- Sits between a floating cam and the snap ring that retains it, and takes the rubbing.
- Hub shaft: 26 mm diameter.
- Snap ring: DIN 471, 26 × 1.2; its ears reach out to about 35 mm diameter.
- Cam: flat face from 27.6 to 47.5 mm diameter.
- The gap between ring and cam is 0.9 mm, of which 0.1 must remain as play.
- The cam slides up to 0.5 mm sideways in every direction as it turns, at up to 5,500 rpm, and pushes with up to 230 N.
- Greased; 3,000 a year.

Without a washer the cam would rub on the snap ring's narrow, broken face and catch its ears. A plain disc 36 mm across covers the ears and gives the cam a closed surface. Over the ring of contact from 27.6 to 36 mm, 230 N is about 0.55 MPa.

The gap less its play leaves 0.8 mm for the thickness. The 26.4 mm bore slips over the shaft with 0.2 mm all round.

Spring steel strip is bought hard and flat, so the washer needs no heat treatment of its own. It is laser-cut and then tumbled, which takes the burr off the edges before they meet the cam.

The part in OpenSCAD (millimetres):

```openscad
// Rub washer.

$fn = 96;

washer_d = 36;
washer_bore = 26.4;
washer_t = 0.8;
eps = 0.01;

difference() {
    cylinder(d = washer_d, h = washer_t);
    translate([0, 0, -eps])
        cylinder(d = washer_bore, h = washer_t + 2 * eps);
}
```
